A lengthwise shaft in a toy car turns two pinions, one at each end, that change the car's stance together. x is measured from its middle.

- Pinions (glass-filled nylon), pressed on from both ends: round bore Ø2.28 from |x| = 18.6 to 25, then a 1.84 mm square hole to 33.9. Their teeth must stand in line with each other.
- Idler gear, free on the shaft: bore Ø2.6, x = 5.8 to 14.4.
- Clutch gear, free on the shaft: bore Ø2.6, x = 15.4 to 18.2. A spring pushes it towards the middle with up to 17 N, and pushes the rear pinion outwards as hard.
- Both gears are slipped on over the pinions' seats.
- Torque up to 0.095 N·m, all of which may go to one end.

Need: 200,000 a year.

Collar, steps and one square can be formed from wire, and the other square trimmed in line with it, so the shaft is cold headed in C10C and nickel plated.

Its middle is 2.5 mm across for the free gears. An upset collar, 4.2 mm across and 0.9 mm thick, ends at x = 15.4 and takes the clutch gear's thrust. It also parts that gear from the idler.

The ends must hold the pinions and still let the gears pass. They step down to 2.3 mm and are knurled to 2.5 mm, which bites in the 2.28 mm bores yet slips through 2.6 mm. At |x| = 25 the round becomes a 1.8 mm square: its shoulder stops the pinion, and its flats put both sets of teeth in line. Points at the ends help to start the press.

The square is the weakest section: 95 N·mm / (0.208 × 1.8³) is about 80 MPa in shear, which is little for this steel.

The part in FreeCAD (millimetres):

```python
"""Twist shaft. Its collar takes the clutch's thrust. The knurls and squares for the pinions lie inside its diameter, so the free gears slip over them.
The shaft is drawn along z, which is the brief's x; z = 0 is its middle."""

import FreeCAD as App
import Part
from FreeCAD import Vector

TWIST_D = 2.5
SHAFT_HALF = 33.6
SQUARE = 1.8
SQUARE_FROM = 25
SHAFT_POINT = 0.5
KNURL_D = 2.3
SHAFT_CONE = 0.2
THRUST_X = 15.4
THRUST_T = 0.9
THRUST_D = 4.2
CLAW_X = 18.6

flank = [
    (TWIST_D / 2, CLAW_X),
    (KNURL_D / 2, CLAW_X + SHAFT_CONE),
    (KNURL_D / 2, SHAFT_HALF - SHAFT_POINT),
    (KNURL_D / 2 - SHAFT_POINT, SHAFT_HALF),
    (0, SHAFT_HALF),
]
# the knurls are drawn plain
points = [Vector(r, 0, z) for r, z in flank + [(r, -z) for r, z in flank[::-1]]]
profile = Part.Face(Part.makePolygon(points + points[:1]))
shaft = profile.revolve(Vector(0, 0, 0), Vector(0, 0, 1), 360)

# the squares are cut at both ends
around = Part.makeBox(2 * TWIST_D, 2 * TWIST_D, SHAFT_HALF, Vector(-TWIST_D, -TWIST_D, SQUARE_FROM))
square = Part.makeBox(SQUARE, SQUARE, SHAFT_HALF, Vector(-SQUARE / 2, -SQUARE / 2, SQUARE_FROM))
waste = around.cut(square)
shaft = shaft.cut(waste).cut(waste.mirror(Vector(0, 0, 0), Vector(0, 0, 1)))

collar = Part.makeCylinder(THRUST_D / 2, THRUST_T, Vector(0, 0, THRUST_X - THRUST_T))
shaft = shaft.fuse(collar)

result = shaft
Part.show(result)
```
